This is the upper half of a flooded sonar vehicle's skin, between two rings 780 mm apart. One is needed. It carries no tow or lifting load, but sees hot decks and near-freezing depths, down to 6000 m.

Datum: the body's axis and the aft ring's mid-plane; angles from level.

- Hoops on the rings: outside radius 492 mm. Some of their M8 threads are free for this panel. The row 28 mm ahead of the datum has them at 6° and 38° each side, and on top. The row at 752 mm has them at 6°, 38° and 62° each side, and on top.
- Flanged bushes are available for M8 screws: spigot 12 mm, head 44 mm. Fender strips, 50 mm wide, cover the places at 38°.
- Adjoining skins stop 1.5 mm short of both ring planes and of the level mid-plane.
- On the aft ring stand two 12 mm lugs, 100 to 310 mm from the upright middle plane. The skin must leave 8 mm round each for its weld bead.

With one vehicle to build and a single curve to cover, I cut 8 mm ASA sheet flat on a router, bend it hot over a form, then drill it. A laser would melt the edges and give off hydrogen cyanide. The panel is 777 mm long, so it too stops 1.5 mm short of each ring plane.

Cold and pressure shrink the plastic by about 0.75% against the frame. From the top aft screw to the farthest corner screw that is just under 8 mm, and twelve tight screws would crack the sheet. So only the top aft hole is a countersunk 9 mm one, which pins the panel. The other eleven are 28 mm across: round a 12 mm spigot they leave 8 mm of play each way, and the 44 mm heads or the fenders still cover them.

Two slots, 12.5 mm deep, open through the aft edge and clear the lugs with their beads.

The part in CadQuery (millimetres):

```python
"""Fore upper panel.

Drawn with z forward along the body's axis, x to port and y up. z counts from the vehicle's middle: the aft ring's mid-plane lies at z = 1070.
In the names and comments below, x means forward and y to port.
"""

from math import asin, cos, degrees, radians, sin
import cadquery as cq

SIDES = (1, -1)  # port, starboard
PLATE = 12  # rings, lugs, portals, cheeks and the tow strut
BODY_R = 500
SKIN = 8
SKIN_IN = BODY_R - SKIN
PANEL_GAP = 3
FLOAT_HOLE = 28
SCREW_ANGLES = (6, 38, 62)  # from the level, in each quarter
SCREW_ROW = 28  # each side of a ring
SINK_D = 17.9  # ISO 10642 M8
SLAB = 189.5
SLAB_PLAY = 0.5
PAD_T = 4
BAY_SLABS = (4, 3, 3, 3, 3)
RINGS = [1850 - sum(n * (SLAB + SLAB_PLAY) + 2 * PAD_T + PLATE for n in BAY_SLABS[:k]) for k in range(6)]
POST_LUG = (100, 310)  # from and to y
BEAD = 8
CLEARANCE = {8: 9}


def polar(r, angle):
    return r * cos(radians(angle)), r * sin(radians(angle))


def sector(inner, outer, first, last, x0, x1):
    middle = (first + last) / 2
    return (
        cq.Workplane("XY", origin=(0, 0, x0))
        .moveTo(*polar(inner, first))
        .lineTo(*polar(outer, first))
        .threePointArc(polar(outer, middle), polar(outer, last))
        .lineTo(*polar(inner, last))
        .threePointArc(polar(inner, middle), polar(inner, first))
        .close()
        .extrude(x1 - x0)
    )


def skin_hole(x, angle):
    plane = cq.Plane(origin=(*polar(SKIN_IN - 2, angle), x), xDir=(0, 0, 1), normal=(*polar(1, angle), 0))
    return cq.Workplane(plane).circle(FLOAT_HOLE / 2).extrude(SKIN + 4)


SEAM_ANGLE = degrees(PANEL_GAP / 2 / BODY_R)
FORE_ROW, AFT_ROW = RINGS[0] - SCREW_ROW, RINGS[1] + SCREW_ROW

shell = sector(SKIN_IN, BODY_R, SEAM_ANGLE, 180 - SEAM_ANGLE, RINGS[1] + PANEL_GAP / 2, RINGS[0] - PANEL_GAP / 2)

# Slots for the lugs
y0, y1 = POST_LUG
for s in SIDES:
    a0, a1 = sorted(90 - s * degrees(asin(v)) for v in ((y0 - BEAD) / BODY_R, (y1 + BEAD) / SKIN_IN))
    shell = shell.cut(sector(SKIN_IN - 2, BODY_R + 2, a0, a1, RINGS[1] - PLATE / 2 - BEAD, RINGS[1] + PLATE / 2 + BEAD))

# Floating screws; the aft row has none beside the lugs
for x, angles in ((FORE_ROW, SCREW_ANGLES), (AFT_ROW, SCREW_ANGLES[:2])):
    for angle in angles:
        shell = shell.cut(skin_hole(x, angle)).cut(skin_hole(x, 180 - angle))
shell = shell.cut(skin_hole(FORE_ROW, 90))

# The pinned screw
shell = shell.copyWorkplane(cq.Workplane("ZX", origin=(0, BODY_R, AFT_ROW))).cskHole(CLEARANCE[8], SINK_D, 90)

result = shell
```
